This post joins a robot's foot to the ankle servo that rolls it, and all of the servo's torque goes through it.

From the ankle axis, in mm:
- Sole: top 17 below, underside on the floor 23 below. The post goes through it in a slot 15.5 x 3.1, open at one end, and is glued.
- Servo horn: lies on the post's rear face, its one arm pointing down and 15.5 long. The hub, 7 across, reaches 3 forward from the arm to meet the servo's shaft. The arm has holes at 5.5, 7.5, 9.5, 11.5 and 13.5, any of which can be opened up for a 1.7 tapping screw with a 3.2 head.
- The servo's collar ends 0.7 in front of the post.
- Torque: 0.18 N m at stall, either way.
- Classroom use, dry; 800 a year.

Slot and hub both ask for 3 mm, so the post is 3 mm MDF, cut by laser. It fills the slot at 15.5 wide, runs down 23 to the floor and ends above in a half round about the axis.

The hub passes through a 7.3 hole, with 4.1 mm of wood on each side. Two screws hold the arm. I put them at 9.5 and 13.5, well out from the axis, because the force falls with the radius: once the hub bears on the wall of its hole, the outer one takes 180 x 13.5 / (9.5² + 13.5²) = 8.9 N at stall. On 1.7 x 3 mm of wood that is 1.7 MPa. But the hub has 0.15 of play all round, and until it bears, the two screws can have to hold the torque alone, as a couple 4 apart: 180 / 4 = 45 N each, or 8.8 MPa. MDF takes some 10 MPa in its plane, so it holds, but with little to spare. The outer screw's head still clears the sole by 1.9.

The pilots are 1.2, so the screws cut their thread in the wood. Where the post enters the sole, the full torque bends it with 180 / (3 x 15.5² / 6) = 1.5 MPa, which MDF carries easily.

The model, in CadQuery:

```python
"""Rear upright, lying flat: the ankle axis is the z axis, and +y is up."""

import cadquery as cq

SHEET = 3
HORN_HUB_D = 7
HORN_HOLES = (5.5, 7.5, 9.5, 11.5, 13.5)
ANKLE_HORN_SCREWS = (HORN_HOLES[2], HORN_HOLES[4])
HUB_HOLE = HORN_HUB_D + 0.3
HORN_PILOT = 1.2
ANKLE_Z = 23
UPRIGHT_W = 15.5


def upright():
    """Outline of an upright about the ankle axis; its foot goes through the sole, down to the floor."""
    return (
        cq.Workplane("XY")
        .moveTo(-UPRIGHT_W / 2, 0)
        .lineTo(-UPRIGHT_W / 2, -ANKLE_Z)
        .lineTo(UPRIGHT_W / 2, -ANKLE_Z)
        .lineTo(UPRIGHT_W / 2, 0)
        .threePointArc((0, UPRIGHT_W / 2), (-UPRIGHT_W / 2, 0))
        .close()
    )


rear = (
    upright()
    .extrude(SHEET)
    .cut(cq.Workplane("XY").circle(HUB_HOLE / 2).extrude(SHEET))
    .cut(
        cq.Workplane("XY")
        .pushPoints([(0, -r) for r in ANKLE_HORN_SCREWS])
        .circle(HORN_PILOT / 2)
        .extrude(SHEET)
    )
)

result = rear
```
